We need the exhaust grille for the back of a small robot cleaner. Air at 1.35 l/s leaves through it, and a child's finger (5.6 mm probe) must not pass.

Datum: body axis, z up from the floor, rear at −y.
- It stands on the base's rim at z 24, where the body's radius is 115. The body narrows by 1° up to z 56 and has a 3.5 mm rounded top edge.
- Two ribs of the base, 12° either side of the rear, rise to z 27 inside radius 113.4.
- The top shell comes down over it. Its window is 69 wide at z 56 and runs in to radius 110.8 there. Its sides run parallel to the robot's length, and each spreads by 0.6° toward the base. The shell's wall beside it is 1.4 thick.
- The air duct ends at radius 113.1, 60 wide, from z 28.7 to 36.8.

It should go in without fasteners. 200,000 a year.

Air must get out and fingers must stay out, so the face is seven upright slots, 3.3 mm wide at 8.3 mm pitch. They start at z 27.5, just above the base's ribs, and run up over the rounded edge. A rail at z 52.8 ties the bars together behind the slots.

It is moulded in ABS and drawn along the robot's length. All slots and both ends are therefore parallel, not radial; radial ones would lock in the mould.

The outline sits 0.15 mm inside the shell's window. A flange at each end laps 3.5 mm behind the shell's wall. With the lower edge standing on the base, the shell traps the grille when it is fitted, and no screw or clip is needed. Up to the rail the bars are 1.4 mm thick, in line with the shell. Above z 52.8 solid bars would be about 2.7 mm thick, nearly twice as much, and likely to show sink marks on the rounded edge. Their tops are therefore cored from the inside, along the draw. This leaves a skin of 1.4 mm and, beside each slot, a cheek of 1.4 mm that carries the rail.

CAD program (FreeCAD, mm):

```python
"""Grille."""

import math
import FreeCAD as App
import Part
from FreeCAD import Vector

DRAFT, RIB_DRAFT = 1, 0.6
WALL = 1.4
THIN = 1.2
BODY_R = 115
DECK_R = 102
SEAM = 24
DECK = 56
SHELL_EDGE = 3.5
GRILLE_W, GRILLE_R, GRILLE_GAP = 69, 110.8, 0.15  # its ends are parallel, not radial, so that it draws
SLOTS, SLOT_W, SLOT_PITCH = 7, 3.3, 8.3
SLOT_Z, RAIL_Z, GRILLE_LAP = 27.5, 52.8, 3.5


def lean(high, angle=DRAFT):
    return abs(high) * math.tan(math.radians(angle))


def rod(d, z0, z1):
    return Part.makeCylinder(d / 2, z1 - z0, Vector(0, 0, z0))


def peg(d, root, tip, angle=DRAFT):
    """A boss, or the hole of a core pin: d across at its tip, and wider by its draft at the root."""
    return Part.makeCone(d / 2 + lean(tip - root, angle), d / 2, tip - root, Vector(0, 0, root))


def slab(left, right, rear, front, z0, z1):
    return Part.makeBox(right - left, front - rear, z1 - z0, Vector(left, rear, z0))


def dome(end, edge, inset=0):
    """The round body from the seam up to the height end, with a rounded edge; or what lies inset within it."""
    tip = end - inset
    body = peg(2 * (BODY_R - inset - lean(tip - SEAM)), SEAM, tip)
    rim = [e for e in body.Edges if e.CenterOfMass.z > tip - 0.01]
    return body.makeFillet(edge - inset, rim)


def grille_window(less=0):
    more = lean(DECK - SEAM, RIB_DRAFT) - less
    top = DECK + 1
    narrowing = lean(top - SEAM, RIB_DRAFT)
    low, high = GRILLE_W / 2 + more, GRILLE_W / 2 + more - narrowing
    rear, front = -BODY_R - 5, -DECK_R + 5
    outline = Part.makePolygon([
        Vector(-low, rear, SEAM),
        Vector(low, rear, SEAM),
        Vector(high, rear, top),
        Vector(-high, rear, top),
        Vector(-low, rear, SEAM),
    ])
    block = Part.Face(outline).extrude(Vector(0, front - rear, 0))
    inner = GRILLE_R - more
    return block.cut(Part.makeCone(inner, inner + narrowing, top - SEAM, Vector(0, 0, SEAM)))


def make_grille():
    post, back = GRILLE_W / 2 - 1.8, WALL + GRILLE_GAP + THIN
    centres = [(i - (SLOTS - 1) / 2) * SLOT_PITCH for i in range(SLOTS)]

    # behind the bars and up into their tops, between the end posts
    hollow = dome(DECK, SHELL_EDGE, WALL).common(slab(-post, post, -BODY_R, 0, SEAM, DECK))
    # spares the rail, and a cheek beside each slot that carries it
    cheek = SLOT_W / 2 + WALL
    hollow = hollow.cut([slab(x - cheek, x + cheek, -BODY_R, 0, RAIL_Z, DECK) for x in centres])
    hollow = hollow.fuse(peg(2 * (BODY_R - back - lean(RAIL_Z - SEAM)), SEAM, RAIL_Z)).removeSplitter()

    # flanges that the shell's wall traps
    lap = GRILLE_W / 2 + GRILLE_LAP
    laps = dome(DECK, SHELL_EDGE, WALL + GRILLE_GAP).common(slab(-lap, lap, -BODY_R, 0, SEAM, DECK))
    laps = laps.cut(rod(2 * GRILLE_R + 1, SEAM, DECK))

    grille = dome(DECK, SHELL_EDGE).common(grille_window(GRILLE_GAP))
    grille = grille.fuse(laps).removeSplitter()
    grille = grille.cut(hollow)

    # the slots run up over the rounded edge, past the rail that ties the bars
    rail = rod(2 * (GRILLE_R + 1.6), RAIL_Z, RAIL_Z + THIN)
    slots = [
        slab(x - SLOT_W / 2, x + SLOT_W / 2, -BODY_R - 1, -DECK_R, SLOT_Z, DECK + 1).cut(rail)
        for x in centres
    ]
    return grille.cut(slots).removeSplitter()


result = make_grille()
Part.show(result)
```
